A cat of 60 N may stand on a toy's deck while a hub turns beneath it, so a fixed post must carry the deck and serve as the hub's bearing. Heights run from the top of the base's pillar, a ring 7.4 mm across: the gearbox floor lies from 1.5 mm up, with a 4.95 mm bore ending at 8.8; the hub has greased bores of 4.3 mm from 12.2 to 16.2 and 4.1 mm from 26 to 30, with a 0.8 mm washer on top; the deck rests at 44.5 in a 4.4 mm seat. A paw on the arm pulls the hub up with 44 N and tilts it with up to 0.9 N m. Indoor use, 50,000 a year.

At this volume a headed blank wastes no bar, so the post is shaped to be cold-headed from C10C, with diameters that only step down from the head. Nickel plating keeps the journals from rusting.

The head, 7.4 × 1.5 mm, stands on the pillar and lies under the gearbox floor. It passes the cat's weight down and stops the post from being pulled up. Above it a 5 mm seat presses into the bore.

The lower journal is 4.2 mm and the rest 4 mm, each with 0.1 mm of play in its bore. The hub's lower bore therefore slides down with 0.3 mm to spare and closes up only on the last few millimetres.

A groove 3.2 mm across, just above the washer, takes an E-clip against the 44 N. It lies above the upper bore, where the tilt no longer bends the post. At the lower journal the stress is 900 / (π × 4.2³ / 32) = 124 MPa. On the groove the cat's weight makes only 7.5 MPa.

CAD program (build123d, mm):

```python
"""Centre post."""

import math
from build123d import *

def tan(degrees):
    return math.tan(math.radians(degrees))


WALL = 2
DRAFT = 0.6  # for moulded parts; this post has none
LEAD_IN = 0.3
DECK_Z = 62
DECK_UNDER = DECK_Z - WALL
WHEEL_Z = (20, 22.4, 24.8, 29.6)
END_PLAY = 0.3
GEARBOX_Z = 17
CLIP = dict(groove=6, outer=12, high=0.7)  # DIN 6799
CLIP_PLAY, CLIP_LIP = 0.05, 1.2
CLIP_Z = WHEEL_Z[3] - CLIP["high"]
BARREL_Z = CLIP_Z - CLIP_LIP
HUB_TOP = 45.5
SPINDLE_D, SPINDLE_LOW_D, SPINDLE_SEAT_D = 4, 4.2, 5  # the hub's upper and lower journal, and the seat in the gearbox
JOURNAL_L = 4
SPINDLE_HEAD = (7.4, 1.5)
SPINDLE_Z = GEARBOX_Z - SPINDLE_HEAD[1]
WASHER = (4.3, 9, 0.8)
POST_CLIP = dict(groove=3.2, outer=7, high=0.6)  # DIN 6799
POST_CLIP_Z = HUB_TOP + WASHER[2]  # a load on the arm lifts the hub against washer and clip, so its end play lies below it


def turned(*profile):
    """A solid of revolution about z, from points (radius, z)."""
    with BuildPart() as part:
        with BuildSketch(Plane.XZ):
            with BuildLine():
                Polyline(*profile, close=True)
            make_face()
        revolve(axis=Axis.Z)
    return part.part


def ring(radius, width, root, tip, draft=DRAFT):
    """A round rib, of that width at its tip."""
    foot = width / 2 + abs(tip - root) * tan(draft)
    return turned((radius - foot, root), (radius + foot, root), (radius + width / 2, tip), (radius - width / 2, tip))


def post_profile():
    """The centre post as headed: radius and height above its head's underside."""
    r, low, seat, head, shoulder = SPINDLE_D / 2, SPINDLE_LOW_D / 2, SPINDLE_SEAT_D / 2, SPINDLE_HEAD[0] / 2, BARREL_Z - END_PLAY
    points = [(0, SPINDLE_Z), (head - 0.2, SPINDLE_Z), (head, SPINDLE_Z + 0.2), (head, GEARBOX_Z - 0.2), (head - 0.2, GEARBOX_Z), (seat, GEARBOX_Z),
              (seat, shoulder), (low, shoulder), (low, shoulder + JOURNAL_L), (r, shoulder + JOURNAL_L + LEAD_IN), (r, DECK_UNDER - LEAD_IN), (r - LEAD_IN, DECK_UNDER), (0, DECK_UNDER)]
    return [(radius, z - SPINDLE_Z) for radius, z in points]


def clip_groove(clip, z):
    """The groove of an E-clip, with its lower flank at z."""
    return ring(clip["groove"] / 2 + 1, 2, z, z + clip["high"] + CLIP_PLAY, draft=0)


with BuildPart() as post:
    add(turned(*post_profile()))
    add(clip_groove(POST_CLIP, POST_CLIP_Z - CLIP_PLAY - SPINDLE_Z), mode=Mode.SUBTRACT)

result = post.part
```
